This part closes the end of a filter chamber in a pump's tank, lets the cleaned air out and holds the filter's spring. It comes off once a year.

The chamber's mouth is 72 mm square with 20 mm corners. Around its centre, four M6 threads stand on a 72 mm square. A rubber gasket, 88 mm square, lies between. The next mouth is 90 mm away, centre to centre, with the same part on it. The spring presses outwards at the centre with 117 N, on a ring of 36 mm mean diameter. Half the pump's air, 45 m³/h, must leave with little resistance. There is no gas pressure behind it, but some oil film and warmth. It is seen from the front. Make 800 a year.

A flat plate does all three jobs. It is 88 mm square, which covers the gasket and leaves 2 mm to the neighbour, with four 6.6 mm holes for the screws.

Air leaves through 59 holes of 7 mm, staggered. They open 2,270 mm², so 45 m³/h passes at 5.5 m/s. The webs are 2.5 mm, wider than the plate is thick, so they stay flat under the laser.

Thickness follows from the spring. Taken as a beam between the screw rows, the plate bends with 117 x 72 / 4 = 2,106 N mm. Across the middle row 39 mm of metal is left, and at 2 mm thick that gives 81 MPa, which DC01 bears. It is laser cut, tumbled to take off the burr, and powder coated black.

The part in FreeCAD (millimetres):

```python
"""Exhaust cover."""

import FreeCAD as App
import Part
from FreeCAD import Vector

CLEAR = {5: 5.5, 6: 6.6, 8: 9}  # holes for screws
COVER_W = 88
COVER_PITCH = 72
COVER_T = 2
VENT_D = 7
BOTH = (-1, 1)


def square(pitch):
    return [(i * pitch / 2, j * pitch / 2) for i in BOTH for j in BOTH]


def staggered(pitch, rise):
    return [((i + j % 2 / 2) * pitch, j * rise) for j in range(-10, 11) for i in range(-10, 11)]


COVER_VENTS = [(u, v) for u, v in staggered(9.5, 8.2) if abs(u) < 34 and abs(v) < 34 and abs(u) + abs(v) < 55]

cover = Part.makeBox(COVER_W, COVER_W, COVER_T, Vector(-COVER_W / 2, -COVER_W / 2, 0))
cover = cover.makeFillet(4, [e for e in cover.Edges if e.BoundBox.ZLength > COVER_T / 2])

holes = [Part.makeCylinder(CLEAR[6] / 2, COVER_T + 2, Vector(x, y, -1)) for x, y in square(COVER_PITCH)]
holes += [Part.makeCylinder(VENT_D / 2, COVER_T + 2, Vector(x, y, -1)) for x, y in COVER_VENTS]

result = cover.cut(Part.makeCompound(holes))
Part.show(result)
```
